A micro gear motor tilts a camera through one pair of spur gears in a dry, sealed tube. Design the small gear.

- The motor's shaft is 3 mm in diameter with a flat, 2.5 mm across. It turns at 30 rpm.
- The large gear is acetal, with 85 teeth of module 0.5 and a 20 degree pressure angle, 4 mm wide. Its axis is 25.5 mm from the shaft, and its teeth are thinned by 0.05 mm.
- The camera must turn at 36 degrees a second, either way and without end.
- The camera's axis takes 0.27 N m, with 0.7 N m at a stall.
- The two gears may sit up to 0.5 mm out of line along the shaft.
- These two gears should add less than half a degree of play at the camera.
- No service for the life of the drive; 60 a year.

From 30 rpm down to 36 degrees a second is 5:1, so the pinion has 17 teeth. That also fits the 25.5 mm between the axes, and 17 is about the fewest that a 20 degree hob cuts without weakening the roots.

A stall of 0.7 N m at the camera is 0.14 N m here, or 33 N on a tooth at 4.25 mm radius. Over 4 mm of width that bends the tooth with about 55 MPa, which brass bears. Brass also runs well against acetal and is quickly turned and hobbed.

The gear is 5 mm wide, so it covers the 4 mm wheel even when it sits 0.5 mm to one side. Its teeth are thinned by 0.05 mm. With the wheel's own 0.05 mm the teeth give the camera about 0.27 degrees of play.

The D-shaped bore has 0.04 mm of play for retaining compound, and 2.1 mm of metal remains between it and the tooth roots.

The model, in build123d:

```python
"""Tilt pinion."""

import math
from build123d import *

MODULE = 0.5
PINION_TEETH = 17
BACKLASH = 0.05
PINION_T = 5
PINION_PLAY = 0.04
GEARMOTOR_SHAFT = 3
GEARMOTOR_FLAT = 2.5
SIDES = (-1, 1)  # the two flanks of a tooth


def gear_outline(teeth):
    """20 degree involute teeth, the first on +x."""
    pitch, pressure = MODULE * teeth / 2, math.radians(20)
    base, root, tip = pitch * math.cos(pressure), pitch - 1.25 * MODULE, pitch + MODULE

    def flank(tooth, side, radius):
        roll = math.acos(min(base / radius, 1))
        half = (math.pi * MODULE / 2 - BACKLASH) / (2 * pitch) + math.tan(pressure) - pressure - math.tan(roll) + roll
        angle = 2 * math.pi * tooth / teeth + side * half
        return radius * math.cos(angle), radius * math.sin(angle)

    foot, edges = max(base, root), []
    for k in range(teeth):
        for side in SIDES:
            edges.append(Edge.make_three_point_arc(flank(k, side, foot), flank(k, side, (foot + tip) / 2), flank(k, side, tip)))
            if foot > root:
                edges.append(Edge.make_line(flank(k, side, root), flank(k, side, foot)))
        edges.append(Edge.make_three_point_arc(flank(k, -1, tip), flank(k, 0, tip), flank(k, 1, tip)))
        edges.append(Edge.make_three_point_arc(flank(k, 1, root), flank(k + 0.5, 0, root), flank(k + 1, -1, root)))
    with BuildSketch() as gear:
        make_face(edges)
    return gear.sketch


def flatted_shaft():
    with BuildSketch() as section:
        Circle((GEARMOTOR_SHAFT + PINION_PLAY) / 2)
        split(bisect_by=Plane.XZ.offset((GEARMOTOR_SHAFT - PINION_PLAY) / 2 - GEARMOTOR_FLAT))
    return section.sketch


with BuildPart() as pinion:
    extrude(gear_outline(PINION_TEETH), amount=PINION_T)
    extrude(flatted_shaft(), amount=PINION_T, mode=Mode.SUBTRACT)  # the N20's D shaft

result = pinion.part
```
